Under a robot gripper hangs a small plastic pod with a circuit board. Its open top needs a cover that also keeps the pod clear of the moving jaws. Positions are y across from the middle and z forward from the tool face.

- Pod rim: y ±30, z 19 to 60, corners of 5 mm radius. It presses against the cover from below.
- Gripper body: a flat underside above the cover, from z = 10 to 39. The servo in it is 20 mm wide, open underneath, and its leads come down near y = 3, z = 25 to the board.
- Two M3 studs pass through at y = ±22, z = 27 and hold the cover against the body.
- From z = 50 forward a plastic finger slides past, 0.9 mm above the cover's top face.
- The carriages of the jaws' rails are fixed to the front of the gripper body, from z = 39 to 45.5, 0.25 mm above the cover's top face.
- No load but the pod and board, well under 1 N.
- Dry indoor use, black to match. 4,000 a year.

With so little load, and only 0.9 mm below the finger and 0.25 mm below the carriages, the cover should be thin, flat and without raised features. I cut it by laser from 1.5 mm 5052-H32 sheet. It needs no tool of its own, and the sheet is stiff enough for the 21 mm that stands out in front of the gripper body.

The outline follows the pod's rim, 60 × 41 mm with 5 mm corners, so the edges are flush all round.

A slot 22 mm wide runs in from the rear edge to z = 38. It leaves 1 mm beside the servo on each side, and the leads drop straight through it to the board. Its inner corners have a 1 mm radius. In front of the slot the sheet is whole, and there it separates the board from the moving jaws. The front of the gripper body is at z = 39, so the sheet laps 1 mm under the body. A slot to z = 40 would leave a slit of 22 × 1 mm open between the jaws and the board.

Two 3.4 mm holes pass the studs, which clamp the cover to the body. After cutting, the plate is tumbled to take off the burr and anodised black.

CAD program (build123d, mm):

```python
"""Pod plate. x and y here are the brief's y and z; z = 0 is the face on the pod, and z runs up toward the gripper body."""

import math
from build123d import *

CLEARANCE = {2: 2.4, 2.5: 2.9, 3: 3.4, 4: 4.5, 6: 6.6, 8: 8.5}
BODY_W = 60
GUIDE_FRONT = 39
SERVO_W = 20
POD_Z = (19, 60)
POD_PLATE_T = 1.5
POD_CORNER = 5
POD_SCREWS = [(-22, 27), (22, 27)]


def eased(corners):
    """Corners (u, v), (u, v, chamfer) or (u, v, 0, radius) as points, each with the centre of the arc that leads to it, or None."""
    path = []
    for before, corner, after in zip(corners[-1:] + corners, corners, corners[1:] + corners[:1]):
        point = Vector(corner[:2])
        if len(corner) == 2:
            path.append((point, None))
            continue
        back, on = ((Vector(other[:2]) - point).normalized() for other in (before, after))
        half = math.acos(back.dot(on)) / 2
        leg = corner[2] or corner[3] / math.tan(half)
        centre = None if corner[2] else point + (back + on).normalized() * (corner[3] / math.sin(half))
        path += [(point + back * leg, None), (point + on * leg, centre)]
    return path


def outline(corners, plane=Plane.XZ):
    path = eased(corners)
    with BuildSketch(plane) as sketch:
        with BuildLine():
            for (start, _), (end, centre) in zip(path[-1:] + path, path):
                if centre is None:
                    Line(start, end)
                else:
                    ThreePointArc(start, centre + ((start + end) / 2 - centre).normalized() * (end - centre).length, end)
        make_face()
    return sketch.sketch


# the slot ends 1 mm behind the front of the gripper body, so that no slit is open to the jaws
POD_PLATE = [(-BODY_W / 2, POD_Z[0], 0, POD_CORNER), (-SERVO_W / 2 - 1, POD_Z[0]), (-SERVO_W / 2 - 1, GUIDE_FRONT - 1, 0, 1), (SERVO_W / 2 + 1, GUIDE_FRONT - 1, 0, 1), (SERVO_W / 2 + 1, POD_Z[0]),
             (BODY_W / 2, POD_Z[0], 0, POD_CORNER), (BODY_W / 2, POD_Z[1], 0, POD_CORNER), (-BODY_W / 2, POD_Z[1], 0, POD_CORNER)]

with BuildPart() as plate:
    extrude(outline(POD_PLATE, Plane.XY), POD_PLATE_T, dir=(0, 0, 1))
    with Locations(POD_SCREWS):
        Hole(CLEARANCE[3] / 2)

result = plate.part
```
